Between a motor shaft and the plastic cutting disc of a robotic mower sits this part, running at 3,200 rpm with up to 0.4 N m, in wet grass. Measured down from the lower face of the shaft's 608 bearing, the 8 mm shaft ends at 12.5 mm with an M4 thread in it for a flanged M4 × 8 screw, whose head is 9.4 mm across; the disc's upper face lies at 9 mm, and the disc is 3 mm thick there, with a 15.2 mm centre hole and three 4.5 mm holes on a 25 mm circle for M4 × 8 screws from below. A fixed water skirt with a 41 mm bore hangs round the shaft down to 7 mm, the owner must be able to change the disc without pulling the shaft, and 80,000 are needed a year.

The disc should come off with its three screws while the hub stays, so I give the hub its own flange: 36 mm across and 5 mm thick, with three M4 threads that use the full 5 mm the screws have left. It turns inside the water skirt with over 2 mm to spare, and water that gets past the skirt's edge has to climb round it.

Above the flange a 12 mm neck reaches up to the bearing and touches only its inner ring. Below, a spigot up to 15 mm across centres the disc. The hub is 13 mm long, half a millimetre more than the shaft, so the flanged screw in the shaft's end clamps the hub and not the shaft; a plain M4 head, about 7 mm across, would slip into the bore.

A press fit on the shaft keeps the disc true, but it has to be a light one: with a 7.97 mm bore, 0.03 mm of interference would stretch the 12 mm neck to about 220 MPa, and A380 yields at about 160. So the bore is reamed to 7.99 mm, which puts about 73 MPa into the neck and still grips with some 3 N m. Die-cast A380 gives the shape nearly finished; only the bore and the three threads are machined.

The part in build123d (millimetres):

```python
"""Disc hub, upright on the shaft's axis. The bearing's lower face lies at z = 94; the brief's depths count down from there."""

import math
from build123d import *

def tan(degrees):
    return math.tan(math.radians(degrees))


def polar(r, degrees, about=(0, 0)):
    return (about[0] + r * math.cos(math.radians(degrees)), about[1] + r * math.sin(math.radians(degrees)))


def corners(points, r, inset):
    """The corners of an outline (x, y[, radius]) moved inward by inset: start, middle and end of each rounding, its centre and its angle."""
    if sum(a[0] * b[1] - b[0] * a[1] for a, b in zip(points, [*points[1:], points[0]])) < 0:
        points = points[::-1]
    out = []
    for k, p in enumerate(points):
        a, b, c = (Vector(q[0], q[1]) for q in (points[k - 1], p, points[(k + 1) % len(points)]))
        u, v = (b - a).normalized(), (c - b).normalized()
        n, m, turn = Vector(-u.Y, u.X), Vector(-v.Y, v.X), math.atan2(u.cross(v).Z, u.dot(v))
        radius, way, mitre = p[2] if len(p) > 2 else r, math.copysign(1, turn), (n + m) / (1 + n.dot(m))
        if radius:
            left = way * max(radius - way * inset, 0.4)
            centre = b + mitre * (inset + left)
            out.append((centre - n * left, centre - mitre.normalized() * left, centre - m * left, centre, math.degrees(turn)))
        else:
            out.append((b + mitre * inset,) * 3 + (None, 0))
    return out


def outline(points, r=0, inset=0, z=0):
    """A closed wire through the points, with rounded corners."""
    ring, up, edges = corners(points, r, inset), Vector(0, 0, z), []
    for here, there in zip(ring, [*ring[1:], ring[0]]):
        if here[4]:
            edges.append(Edge.make_three_point_arc(*(p + up for p in here[:3])))
        edges.append(Edge.make_line(here[2] + up, there[0] + up))
    return Wire(edges)


def turned(points, at=(0, 0), angle=360):
    """An outline in radius and z (r, z[, corner radius]), revolved about the upright axis through at."""
    return Solid.revolve(Plane.XZ * Face(outline(points)), angle, Axis.Z).translate((*at, 0))


def post(at, d, z0, z1, draft=0):
    """An upright round post or hole, d across at z0; it narrows by draft toward z1."""
    return rod((*at[:2], z0), (0, 0, z1 - z0), d, abs(z1 - z0), draft)


def rod(start, way, d, length, draft=0):
    plane = Plane(start, z_dir=way)
    return Solid.make_cone(d / 2, d / 2 - length * tan(draft), length, plane) if draft else Solid.make_cylinder(d / 2, length, plane)


def cut(*solids):
    """Takes the solids away from the piece that is being built."""
    add(list(solids), mode=Mode.SUBTRACT)


SPINDLE_Z = (94, 128)  # from the lower face of one 608 bearing to the upper face of the other
HUB_Z, HUB_D, HUB_THICK, HUB_BORE, HUB_SCREWS = 85, 36, 5, 7.99, [polar(12.5, a) for a in (60, 180, 300)]  # the bore is a light press fit on the 8 mm shaft
HUB_FOOT_Z = HUB_Z - 4
drilled = True

low, top = HUB_FOOT_Z, SPINDLE_Z[0]
with BuildPart() as hub:
    add(turned([(3.1, low), (7, low), (7.35, low + 0.5), (7.5, HUB_Z), (HUB_D / 2, HUB_Z), (HUB_D / 2 - 0.18, HUB_Z + HUB_THICK), (6.2, HUB_Z + HUB_THICK), (6, top), (3.7, top)]))
    if drilled:
        cut(post((0, 0), HUB_BORE, low, top), *(post(p, 4, HUB_Z, top) for p in HUB_SCREWS))

result = hub.part
```
